On a small quadcopter the battery lies on foam between two rows of pins, and this part keeps it there. Datum: the centre between the rows, at the height of the battery's top.

- Pins: two rows of eight, 0.5 mm square, 2 mm pitch, rows 25.4 mm apart, ending 1.4 mm above the datum.
- Two bought pass-through sockets with solder tails, 2.4 x 16.5 mm and 4.3 mm high, grip the pins. They belong on this part's underside.
- The battery is a soft pouch 20 mm wide, from 9.8 mm behind the datum to 21.6 mm ahead. Its top is flat up to 16.2 mm ahead, with long edges rounded to 1.3 mm.
- The foam pushes up with about 4 N in all.
- A pupil lifts the part by hand to change the battery.
- It carries no circuit. 5,000 a year.

The sockets need soldering, so the retainer is a piece of FR4 circuit board, 1.2 mm thick and routed to a frame of 30.6 x 23.4 mm.

Two rows of 1.0 mm holes at the pins' pitch let the pins through; their diagonal is 0.71 mm. The pin ends stand 0.2 mm above the top face, so it shows when the part is fully down.

A window of 17 x 19.6 mm saves weight. It leaves side rails 6.8 mm wide for the sockets and reaching in over the pouch's edges, and end bars 1.9 mm wide. The front bar crosses the flat of the pouch and does most of the pressing. If it took all 4 N over its 17 mm span, the stress would be 4 x 17 / 8 / 0.456 = 18.6 MPa, low for FR4. Sixteen contacts share the 4 N, 0.25 N each on average, but not evenly: the front bar's middle is 10.75 mm ahead of the datum and the foremost pins only 7 mm. With all 4 N on that bar, the two foremost contacts would bear 0.25 + 4 x 10.75 x 7 / 336 = 1.15 N each, where 336 mm² is the sum of the sixteen pins' squared distances from the datum, fore and aft. Their grip, at rest as well as in a crash, is to be tested. The outer corners have 4 mm radii.

CAD program (OpenSCAD, mm):

```openscad
// Retainer.

$fn = 96;

BOARD_T = 1.2;
RETAINER_W = 30.6;
RETAINER_L = 23.4;
RETAINER_R = 4;
WINDOW_W = 17;
WINDOW_L = 19.6;
WINDOW_R = 1;
ROW_X = 12.7;
PIN_PITCH = 2;
PINS = 8;
RETAINER_HOLE = 1;

module rounded_rectangle(w, l, r) {
    offset(r = r)
        square([w - 2 * r, l - 2 * r], center = true);
}

module retainer_outline() {
    difference() {
        rounded_rectangle(RETAINER_W, RETAINER_L, RETAINER_R);
        rounded_rectangle(WINDOW_W, WINDOW_L, WINDOW_R);
    }
}

module retainer() {
    linear_extrude(height = BOARD_T)
        difference() {
            retainer_outline();
            for (x = [-ROW_X, ROW_X], i = [0 : PINS - 1])
                translate([x, (i - (PINS - 1) / 2) * PIN_PITCH])
                    circle(d = RETAINER_HOLE);
        }
}

retainer();
```
